This is the visible front cover of a service robot's base, above the slot through which its lidar looks.

Coordinates: x forward from the wheels' centre, y sideways, z up from the floor.
- Height: from the slot's upper edge at z 238 to the deck's underside at z 321.
- The deck's edge above has cheeks that start at (278.5, ±226), at 34 degrees to the y axis, joined by a front of 207.5 mm radius. The cover must match it.
- A 2 mm shelf, underside at z 238, fits inside the lower edge and carries the cover.
- Two headlamps, 88 × 36 mm: centres at z 282, 94 mm along each cheek from its rear end. Each has M4 threads 28 mm to either side, and a lead behind its middle.
- Two 40 mm loudspeakers stand behind, at y ±41 and z 270; they must be heard ahead.
- Loads: its fittings and a hand's touch.
- 20 a year, white.

The deck gives the outline: two flat cheeks and one curve. That is a single strip with one rolled bend, which needs no tool. I use 1.5 mm 5052, enough for a cover that the shelf stiffens along its whole lower edge. The strip is 83 mm high and about 510 mm long when flat.

All openings are cut by laser before rolling. Each lamp gets two 4.5 mm screw holes and an 8 mm hole for its lead. Both screws land on the flat cheek, so they pull square.

Sound leaves through two slots, 70 × 16 mm, centred at y ±41 and z 296, ahead of the loudspeakers and a little above them. They leave 12 mm of metal between them on the centre line, which keeps the front in one piece.

The shelf is welded inside the lower edge, out of sight, and both are powder coated together.

The part in build123d (millimetres):

```python
"""Upper nose; z = 0 is its lower edge, 238 mm above the floor."""

import math
from build123d import *

SKIN = 1.5  # covers
SHEET = 2  # deck
CLEAR = {3: 3.4, 4: 4.5, 5: 5.5, 6: 6.6, 8: 9}  # clearance holes
BASE_FRONT = 277
BASE_Y = 226
DECK_Z = 323
DECK_UNDER = DECK_Z - SHEET
NOSE_X = BASE_FRONT + SKIN
GAP_Z1 = 238
FACET = 34  # the cheeks' angle to the y axis
UPPER_NOSE_R = 206
LAMP_ALONG = 94
LAMP_Z = 282
LAMP_HOLES = 28
SLOT_Y, SLOT_Z, SLOT_W, SLOT_H = 41, 296, 70, 16
UP = (0, 0, 1)
SIDES = (-1, 1)  # right, left
FLIP = Rot(180, 0, 0)


def facing(at, way, across=None):
    """A place whose z axis points along way."""
    return Plane(at, x_dir=across, z_dir=way).location


def behind(places, depth):
    """The places on the far side of a stack, turned round."""
    return [place * Pos(0, 0, -depth) * FLIP for place in places]


def within(frame, places):
    """Places of the product in a piece's own frame."""
    return [frame.inverse() * place for place in places]


def holes(places, d, depth=6):
    with Locations(*places):
        Hole(d / 2, depth)


def run(path, t, inset):
    """The edges of a bent strip at inset to the left of its path of corners (x, y) or (x, y, inner radius)."""
    points = [Vector(*corner[:2]) for corner in path]
    ways = [(b - a).normalized() for a, b in zip(points, points[1:])]
    left = lambda way: Vector(-way.Y, way.X)
    start, edges = points[0] + left(ways[0]) * inset, []
    for corner, point, u, v in zip(path[1:], points[1:], ways, ways[1:]):
        turn = math.atan2(u.cross(v).Z, u.dot(v))
        radius = math.copysign((corner[2] if len(corner) > 2 else t) + t * (turn > 0), turn)
        centre = point - u * radius * math.tan(turn / 2) + left(u) * radius
        arc = [centre - left(way) * (radius - inset) for way in (u, (u + v).normalized(), v)]
        edges += [Edge.make_line(start, arc[0]), Edge.make_three_point_arc(*arc)]
        start = arc[2]
    return [*edges, Edge.make_line(start, points[-1] + left(ways[-1]) * inset)]


def section(path, t, inset=0):
    """The section of a bent strip whose metal lies left of its path."""
    outer, inner = run(path, t, inset), run(path, t, inset + t)
    return Face(Wire([*outer, Edge.make_line(outer[-1] @ 1, inner[-1] @ 1), *inner, Edge.make_line(inner[0] @ 0, outer[0] @ 0)]))


def bow(x, y, radius):
    """Two flat cheeks and a rolled front between the corners (x, -y) and (x, y)."""
    return [(x, -y), (x + y * math.tan(math.radians(FACET)), 0, radius), (x, y)]


UPPER_NOSE = bow(NOSE_X, BASE_Y, UPPER_NOSE_R)


def on_cheek(path, side, along, z):
    """A place on the first flat of a nose, so far from its corner."""
    way = (Vector(*path[1][:2]) - Vector(*path[0])).normalized()
    at = Vector(*path[0]) + way * along
    return facing((at.X, -side * at.Y, z), (way.Y, side * way.X, 0), (-side * way.X, way.Y, 0))


def on_roll(path, t, bend, share, z, side=-1):
    """A place on a nose's rolled bend, at that share of its arc."""
    arc = run(path, t, 0)[2 * bend + 1]
    at, out = arc @ share, (arc @ share - arc.arc_center).normalized()
    return facing((at.X, -side * at.Y, z), (out.X, -side * out.Y, 0), (side * out.Y, out.X, 0))


SOFFIT = Pos(0, 0, GAP_Z1)
LAMPS = [on_cheek(UPPER_NOSE, side, LAMP_ALONG, LAMP_Z) for side in SIDES]
LAMP_SCREWS = behind([lamp * Pos(side * LAMP_HOLES, 0) for lamp in LAMPS for side in SIDES], SKIN)
SOUND_SLOTS = [on_roll(UPPER_NOSE, SKIN, 0, 0.5 - SLOT_Y / (UPPER_NOSE_R * math.radians(2 * FACET)), SLOT_Z, side) for side in SIDES]


def band(path, t, height, inset=0):
    with BuildPart() as rolled:
        with BuildSketch():
            add(section(path, t, inset))
        extrude(amount=height, dir=UP)
    return rolled.part


with BuildPart() as nose:
    add(band(UPPER_NOSE, SKIN, DECK_UNDER - GAP_Z1))
    holes(within(SOFFIT, LAMP_SCREWS), CLEAR[4])
    holes(within(SOFFIT, LAMPS), 8)
    with BuildSketch(*within(SOFFIT, SOUND_SLOTS)):
        SlotOverall(SLOT_W, SLOT_H)
    extrude(amount=-6, mode=Mode.SUBTRACT)

result = nose.part
```
